The lid of a small servo's gearbox holds the upper ends of the output shaft and of two gear pins. Datum: centre of its seam with the shell below, z up, x toward the motor end, in mm.
- Shell: outline 36.2 x 15; its lip, 35.1 x 13.9, rises 0.6.
- Output at x −8.4: bearing 6 x 10 x 2.5, lower face z 5.1, up to 126 N sideways. The 6 mm shaft passes out to z 12.6; leave at least 3.5 of it free for the horn.
- Bushes 3 x 1.6 at x 0 and 7.5, lower faces z 4.5, up to 125 N sideways. The 1.5 pin at x 0 ends at z 6.6.
- Gears up to 12.67 across turn below z 4.35.
- Four 1.6 thread-forming screws at 32 x 10.6 end at z 5.2.
- Space for a label on top.
- Dust outside, grease inside; 100,000 a year.

All three seats have to line up with the shell below, so one core forms them together in a single PA6-GF30 injection moulding.

The bearing sits in a 12 mm boss, which leaves about 1 mm of wall round it. Eight crush ribs grip the outer ring. The roof above is relieved by 0.1 mm inside that ring, so the inner ring turns free. The shaft hole is 6.2 mm, a gap of about 0.12 mm a side at its lower edge against dust. The boss ends at z 8.5 and leaves 4.1 mm of shaft for the horn.

The bush bosses hang from the roof. A 0.9 mm rib joins them and a block ties them to the bearing housing, which itself reaches both side walls.

The corner bosses have 1.35 mm pilot holes, and the screws reach 4.6 mm into them. The rebate leaves 0.05 mm round the lip. The label recess is 0.25 mm deep, with a dimple that keeps the gate mark under the label.

The part in build123d (millimetres):

```python
"""Top cover. Here z = 0 is the underside of the whole case: the brief's datum, this cover's seam, is at z 23.1, and the case's lower seam at z 3.4."""

import math
from collections import namedtuple
from build123d import *

UP = (Align.CENTER, Align.CENTER, Align.MIN)
DOWN = (Align.CENTER, Align.CENTER, Align.MAX)
LENGTH, WIDTH, CORNER_R = 36.2, 15, 0.7  # at the upper seam, where the case is widest
WALL, DRAFT, EDGE_R = 1, 0.5, 0.3
LEAD_IN, BREAK = 0.3, 0.1  # the chamfer that guides a piece in, and a broken edge, as at both seams
LOW_SEAM = 3.4
HIGH_SEAM = 23.1
SHOULDER = 30
PLATEAU = 30.9
BOSS_TOP = 31.6
PLATEAU_SIZE, BOSS_D, BOSS_R, BOSS_BLEND, SHAFT_HOLE = (34.6, 13.2), 12, 0.4, 0.2, 6.2
LABEL_X, LABEL_SIZE, LABEL_DEPTH = 8.5, (11, 10.4), 0.25
DIMPLE_X, DIMPLE_D, DIMPLE_DEPTH, PIP_D = 5.2, 2, 0.2, 0.6  # in the label recess, with a pip at its middle
LIP_H, LIP_SET, LIP_PLAY, LIP_RAMP = 0.6, 0.55, 0.05, 35  # stepped lip at both seams, and the angle of its lead-in
SCREW_PITCH, SCREW_BOSS = (32, 10.6), 3.6
RIB = 0.9
TAPER = math.tan(math.radians(DRAFT))
LOW_LENGTH, LOW_WIDTH = (size - 2 * TAPER * (HIGH_SEAM - LOW_SEAM) for size in (LENGTH, WIDTH))
Teeth = namedtuple("Teeth", "module count shift topping thinning")  # topping, in modules, blunts the tips; thinning, in mm, gives the backlash
MOTOR_PINION, FIRST_WHEEL = Teeth(0.2, 10, 0.4, 0.1, 0.02), Teeth(0.2, 58, -0.4, 0, 0.02)
FIRST_PINION, SECOND_WHEEL = Teeth(0.25, 11, 0.4, 0.1, 0.015), Teeth(0.25, 49, -0.4, 0, 0.015)
SECOND_PINION, THIRD_WHEEL = Teeth(0.3, 10, 0.4, 0.1, 0.015), Teeth(0.3, 40, -0.4, 0, 0.015)
THIRD_PINION, OUTPUT_WHEEL = Teeth(0.35, 13, 0.4, 0.1, 0.03), Teeth(0.35, 35, -0.4, 0, 0.01)
STAGES = [(MOTOR_PINION, FIRST_WHEEL), (FIRST_PINION, SECOND_WHEEL), (SECOND_PINION, THIRD_WHEEL), (THIRD_PINION, OUTPUT_WHEEL)]
CENTRES = [pinion.module * (pinion.count + wheel.count) / 2 for pinion, wheel in STAGES]
OUTPUT_X = -8.4
CENTRE_X = OUTPUT_X + CENTRES[3]
END_X = CENTRE_X + CENTRES[2]
FIRST_Z = 19.55
GEARS_TOP = 27.45
END_PLAY, TOP_PLAY = 0.05, 0.15  # under each gear, and under the top cover, where it takes up the scatter of two mouldings
CENTRE_PIN_D = 1.5
CENTRE_PIN_L = 11.8
PIN_END_PLAY = 0.1
BUSH_D, BUSH_H, BUSH_BOSS, BUSH_PROUD, BUSH_GRIP = 3, 1.6, 4.8, 0.1, 0.03  # knurled outside
LOW_BUSH_Z, HIGH_BUSH_Z = FIRST_Z - END_PLAY - BUSH_H, GEARS_TOP + TOP_PLAY
CENTRE_PIN_ROOF = LOW_BUSH_Z + CENTRE_PIN_L + PIN_END_PLAY
Bearing = namedtuple("Bearing", "bore outside width")
HIGH_BEARING = Bearing(6, 10, 2.5)
HIGH_BEARING_Z = 28.2
SEAT_RIBS, SEAT_RIB_W, SEAT_GRIP, SEAT_PLAY = 8, 0.5, 0.09, 0.08  # crush ribs centre and grip the bearing's outer ring
Screw = namedtuple("Screw", "d pitch length head_d head_h pilot clearance")
CASE_SCREW = Screw(1.6, 0.5, 26, 2.8, 0.8, 1.35, 1.8)


def case_outline(inset=0, low=False):
    """The case in plan at the upper seam, or at the lower one, set in by inset."""
    length, width = (LOW_LENGTH, LOW_WIDTH) if low else (LENGTH, WIDTH)
    with BuildSketch() as outline:
        RectangleRounded(length - 2 * inset, width - 2 * inset, max(CORNER_R - inset, 0.4))
    return outline.sketch


def level(z):
    return Plane.XY.offset(z)


def at_height(part, z):
    """The edges that lie flat at height z."""
    return part.edges().filter_by(lambda e: abs(e.bounding_box().min.Z - z) + abs(e.bounding_box().max.Z - z) < 1e-3)


def bore(d, z_mouth, z_end, lead_in=LEAD_IN, draft=0, flare=None):
    """The room of a round hole along Z, d across at its far end. Its mouth has a chamfer lead_in deep and as wide, or flare wide."""
    way, r_mouth = math.copysign(1, z_end - z_mouth), d / 2 + abs(z_end - z_mouth) * math.tan(math.radians(draft))
    with BuildPart() as room:
        with BuildSketch(Plane.XZ):
            with BuildLine():
                Polyline((0, z_mouth), (r_mouth + (flare or lead_in), z_mouth), (r_mouth, z_mouth + way * lead_in), (d / 2, z_end), (0, z_end), close=True)
            make_face()
        revolve(axis=Axis.Z)
    return room.part


def ribbed_seat(d, z_mouth, z_end, grip=SEAT_GRIP):
    """The room of a bearing's outer ring, d across: a free bore, and ramped ribs in it that are crushed."""
    with BuildPart() as room:
        add(bore(d + SEAT_PLAY, z_mouth, z_end, lead_in=LEAD_IN - BREAK))
        with BuildSketch(level(z_mouth)):
            with PolarLocations(d / 2, SEAT_RIBS, start_angle=180 / SEAT_RIBS):
                Rectangle(WALL, SEAT_RIB_W)
        extrude(amount=z_end - z_mouth, mode=Mode.SUBTRACT)
        add(bore(d - grip, z_mouth, z_end))
    return room.part


def rebate(z_seam, low=False):
    """The room in this cover for the lip of the shell below, with a chamfer at its mouth."""
    with BuildPart() as room:
        with BuildSketch(level(z_seam)):
            add(case_outline(LIP_SET - LIP_PLAY, low))
        extrude(amount=LIP_H)
        with BuildSketch(level(z_seam + BREAK)):
            add(case_outline(LIP_SET - LIP_PLAY, low))
        extrude(amount=-BREAK, taper=-LIP_RAMP)
    return room.part


def hollow(outline, z_mouth, z_floor, draft=DRAFT):
    """The room inside a shell, its floor blended into its walls."""
    with BuildPart() as room:
        with BuildSketch(level(z_mouth)):
            add(outline)
        extrude(amount=z_floor - z_mouth, taper=draft)
        fillet(at_height(room, z_floor), EDGE_R - 0.05)
    return room.part


SCREW_PLACES = [(x * SCREW_PITCH[0] / 2, y * SCREW_PITCH[1] / 2) for x in (-1, 1) for y in (-1, 1)]


def corner_bosses(low=False):
    """The four screw bosses in plan, each filled out into its corner of the wall."""
    length, width = (LOW_LENGTH, LOW_WIDTH) if low else (LENGTH, WIDTH)
    with BuildSketch() as bosses:
        with GridLocations(SCREW_PITCH[0] + SCREW_BOSS, SCREW_PITCH[1] + SCREW_BOSS, 2, 2):
            RectangleRounded(2 * SCREW_BOSS, 2 * SCREW_BOSS, SCREW_BOSS / 2)
        Rectangle(length - 1.5 * WALL, width - 1.5 * WALL, mode=Mode.INTERSECT)
    return bosses.sketch


ceiling, vault = SHOULDER - WALL, PLATEAU - LABEL_DEPTH - WALL
bearing_top = HIGH_BEARING_Z + HIGH_BEARING.width
with BuildPart() as cover:
    with BuildSketch(level(HIGH_SEAM)):
        add(case_outline())
    extrude(amount=SHOULDER - HIGH_SEAM, taper=DRAFT)
    fillet(at_height(cover, SHOULDER), EDGE_R)
    chamfer(at_height(cover, HIGH_SEAM), BREAK)
    with BuildSketch(level(SHOULDER)):
        RectangleRounded(*PLATEAU_SIZE, CORNER_R)
    extrude(amount=PLATEAU - SHOULDER, taper=DRAFT)
    fillet(at_height(cover, PLATEAU), EDGE_R)
    with Locations((OUTPUT_X, 0, PLATEAU)):
        Cylinder(BOSS_D / 2, BOSS_TOP - PLATEAU, align=UP)
    fillet(at_height(cover, BOSS_TOP), BOSS_R)
    fillet(at_height(cover, PLATEAU).sort_by(SortBy.LENGTH)[-1], BOSS_BLEND)
    with BuildSketch(level(PLATEAU)):
        with Locations((LABEL_X, 0)):
            RectangleRounded(*LABEL_SIZE, CORNER_R / 2)
    extrude(amount=-LABEL_DEPTH, mode=Mode.SUBTRACT)
    with Locations((DIMPLE_X, 0, PLATEAU - LABEL_DEPTH)):
        Cone(DIMPLE_D / 4, DIMPLE_D / 2, DIMPLE_DEPTH, align=DOWN, mode=Mode.SUBTRACT)
        Cone(PIP_D / 2, PIP_D / 4, DIMPLE_DEPTH, align=DOWN)
    # Rebate for the lip, and the gear chamber
    add(rebate(HIGH_SEAM), mode=Mode.SUBTRACT)
    add(hollow(case_outline(WALL), HIGH_SEAM + LIP_H, ceiling), mode=Mode.SUBTRACT)
    with BuildSketch(level(ceiling)):
        add(corner_bosses())
    extrude(amount=HIGH_SEAM + LIP_H - ceiling, taper=DRAFT)
    with BuildSketch(mode=Mode.PRIVATE) as under_plateau:
        RectangleRounded(SCREW_PITCH[0] - SCREW_BOSS - WALL, PLATEAU_SIZE[1] - 2 * WALL, CORNER_R)
    add(hollow(under_plateau.sketch, ceiling, vault), mode=Mode.SUBTRACT)
    # Bearing housing, and the bosses of both pin bushes tied by a rib
    with BuildSketch(level(HIGH_BEARING_Z)):
        with Locations((OUTPUT_X, 0)):
            Circle(BOSS_D / 2)
            Rectangle(BOSS_D * 2 / 3, WIDTH - WALL)
    extrude(amount=vault - HIGH_BEARING_Z)
    with BuildSketch(level(HIGH_BUSH_Z + BUSH_PROUD)):
        with Locations((CENTRE_X, 0), (END_X, 0)):
            Circle(BUSH_BOSS / 2)
    extrude(amount=vault - HIGH_BUSH_Z - BUSH_PROUD)
    with BuildSketch(level(HIGH_BEARING_Z)):
        with Locations(((CENTRE_X + END_X) / 2, 0)):
            Rectangle(END_X - CENTRE_X, RIB)
        with Locations((CENTRE_X - BUSH_BOSS / 2, 0)):
            Rectangle(BUSH_BOSS, BUSH_BOSS * 0.9)
    extrude(amount=vault - HIGH_BEARING_Z)
    with Locations((OUTPUT_X, 0)):
        add(ribbed_seat(HIGH_BEARING.outside, HIGH_BEARING_Z, bearing_top), mode=Mode.SUBTRACT)
        Hole(SHAFT_HOLE / 2)
    with Locations((OUTPUT_X, 0, bearing_top)):  # only the outer ring bears on the cover
        Cylinder(HIGH_BEARING.outside / 2 - 0.6, 0.1, align=UP, mode=Mode.SUBTRACT)
    with Locations((CENTRE_X, 0), (END_X, 0)):
        add(bore(BUSH_D - BUSH_GRIP, HIGH_BUSH_Z + BUSH_PROUD, HIGH_BUSH_Z + BUSH_H), mode=Mode.SUBTRACT)
    with Locations((CENTRE_X, 0)):
        add(bore(CENTRE_PIN_D + LEAD_IN, HIGH_BUSH_Z + BUSH_H, CENTRE_PIN_ROOF, lead_in=BREAK), mode=Mode.SUBTRACT)
    with Locations(*SCREW_PLACES):
        add(bore(CASE_SCREW.pilot, HIGH_SEAM + LIP_H, ceiling), mode=Mode.SUBTRACT)

result = cover.part
```
